- Wires leave the end of a turning steel tube inside a robot wrist and go on to a fixed circuit board. This part keeps the tube's edge from cutting them.
- Datum: the tube's end face, z = 0, positive outward.
- Tube: 11.4 mm bore for the last 13 mm, 11 mm beyond.
- Encoder ring round the tube: 20 mm recess level with the end face.
- Circuit board: underside at z = 2, 1.6 mm thick, 16 mm hole. It stands still while the tube turns.
- Wires: a bundle of 5 mm, twisting through ±360° at up to 180°/s.
- It must not creep out in years of use, and nothing may rub on the board in normal running.
- Clean, dry, warm space. 400 a year.

The wires rub here at every turn, so the part wants a smooth, slippery edge that doesn't conduct. Acetal gives that and turns cleanly from bar. At 400 a year a mould isn't needed.

The shank is 11.48 mm across and 12 mm long, a press of 0.08 mm in the tube. The bore is 9 mm, which leaves 1.24 mm of wall and room for the 5 mm bundle to twist.

Plastic relaxes, so the press alone isn't trusted. A lip 18 mm across and 1 mm thick lies under the board, whose hole is only 16 mm. If the liner creeps, the board stops it after 1 mm.

A 13 mm nose passes through that hole with 1.5 mm clear all round and ends at z = 5, above the board's top. The wires therefore never touch the board's edge. The mouth is rounded to 1.2 mm.

The part in CadQuery (millimetres):

```python
"""Wrist cable liner."""

import cadquery as cq

LEAD = 0.5
PRESS = 0.08
LINER_STEP = 0.4
TUBE = (14, 11)
BOARD = (80, 16)


def cable_liner(tube, board):
    """Its lip lies under the drive board, so that it can't walk out."""
    bore = tube[1]
    seat = bore + LINER_STEP + PRESS
    inner, outer, lip = (bore - 2) / 2, (bore + 2) / 2, (board[1] + 2) / 2
    return (
        cq.Workplane("XZ")
        .moveTo(inner + 0.3, -12)
        .lineTo(seat / 2 - 0.3, -12)
        .lineTo(seat / 2, -12 + 0.3)
        .lineTo(seat / 2, 0)
        .lineTo(lip, 0)
        .lineTo(lip, 1)
        .lineTo(outer, 1)
        .lineTo(outer, 5 - LEAD)
        .lineTo(outer - LEAD, 5)
        .lineTo(inner + 1.2, 5)
        .tangentArcPoint((inner, 5 - 1.2), relative=False)
        .lineTo(inner, -12 + 0.3)
        .close()
        .revolve(360, (0, 0, 0), (0, 1, 0))
    )


result = cable_liner(TUBE, BOARD)
```
